This is the fixed half of a drone motor that pulls upward with 14 N and reacts up to 0.19 N m at 30,000 rpm. Heights count from the top of the arm on which it stands. Four M3 screws on a 16 mm circle come up from below and reach 2.5 mm. A stator with an 11 mm bore sits from 5 to 12 mm, and its windings hang down to 3.6 mm outside a diameter of 13.4 mm. The shaft runs in two bearings of 4 x 9 x 4 mm, the lower one from 1.5 mm up and the upper one ending at 12 mm; thrust pulls the lower bearing upward. The rotor's rim, 27.9 mm across, spins 4.5 mm above the arm. Weight counts, the motor is open to dust and damp, and 12,000 are needed a year.

Everything centres on one axis, so the base is turned, and only its feet are milled. I take 7075-T6 aluminium because threads and thin walls have to hold in a light part.

A tube of 10.96 mm diameter carries the bonded stator, with a 12.2 mm step at 5 mm to set its height. Both bearing seats, 8.99 mm for a light press, are turned in the same chucking, the lower one back-bored from above, so they line up. Between them stays a web 2.5 mm thick with a 7.8 mm bore. It gives the outer rings a 0.6 mm shoulder, clears the inner rings, and takes the 14 N from the lower bearing. Round the upper bearing the tube wall is about 1 mm.

Four feet, 5.4 mm wide and 3 mm thick, hold the M3 threads and pass 0.6 mm under the windings. At peak torque each screw sees only 0.19 / 0.008 / 4 = 6 N sideways. The metal between the feet is milled away.

The part in build123d (millimetres):

```python
"""Motor base."""

import math
from build123d import *

ON = (Align.CENTER, Align.CENTER, Align.MIN)
CORNERS = ((-1, -1), (1, -1), (1, 1), (-1, 1))
MOTOR_CIRCLE = 16  # the standard 16 x 16 motor mount: four M3, opposite holes 16 apart
BASE_T, BASE_HUB_D, BASE_FOOT_D, BASE_SPAN = 3, 15, 5.4, 23.4
STATOR_H = 7
STATOR_Z = 5
STATOR_BORE = 11
STATOR_TOP = STATOR_Z + STATOR_H
STATOR_SEAT_D, BOND = 12.2, 0.02
BEARING_D = 9
BEARING_W = 4
BASE_BORE = 7.8
BEARING_SEAT = BEARING_D - 0.01
BEARING_Z = (1.5, STATOR_TOP - BEARING_W)


def square(pitch, y=0):
    return [(a * pitch / 2, y + b * pitch / 2) for a, b in CORNERS]


MOTOR_HOLES = square(MOTOR_CIRCLE / math.sqrt(2))


def base_star():
    with BuildSketch(mode=Mode.PRIVATE) as star:
        Circle(BASE_HUB_D / 2)
        for angle in (45, -45):
            SlotOverall(BASE_SPAN, BASE_FOOT_D, rotation=angle)
        fillet([v for v in star.vertices() if abs(math.hypot(v.X, v.Y) - BASE_HUB_D / 2) < 0.01], 2.5)
    return star.sketch_local


with BuildPart() as base:
    extrude(base_star(), BASE_T)
    Cylinder(STATOR_SEAT_D / 2, STATOR_Z, align=ON)
    Cylinder(STATOR_BORE / 2 - BOND, STATOR_TOP, align=ON)
    Hole(BASE_BORE / 2)
    with Locations((0, 0, BEARING_Z[1])):
        Cylinder(BEARING_SEAT / 2, BEARING_W, align=ON, mode=Mode.SUBTRACT)
    Cylinder(BEARING_SEAT / 2, BEARING_Z[0] + BEARING_W, align=ON, mode=Mode.SUBTRACT)
    mouths = [e for e in base.edges().filter_by(GeomType.CIRCLE) if abs(e.radius - BEARING_SEAT / 2) < 0.01 and not 0.1 < e.arc_center.Z < STATOR_TOP - 0.1]
    chamfer(mouths + [base.edges().filter_by(GeomType.CIRCLE).group_by(Axis.Z)[-1].sort_by(SortBy.RADIUS)[-1]], 0.3)
    with Locations(*MOTOR_HOLES):
        Hole(1.5)

result = base.part
```
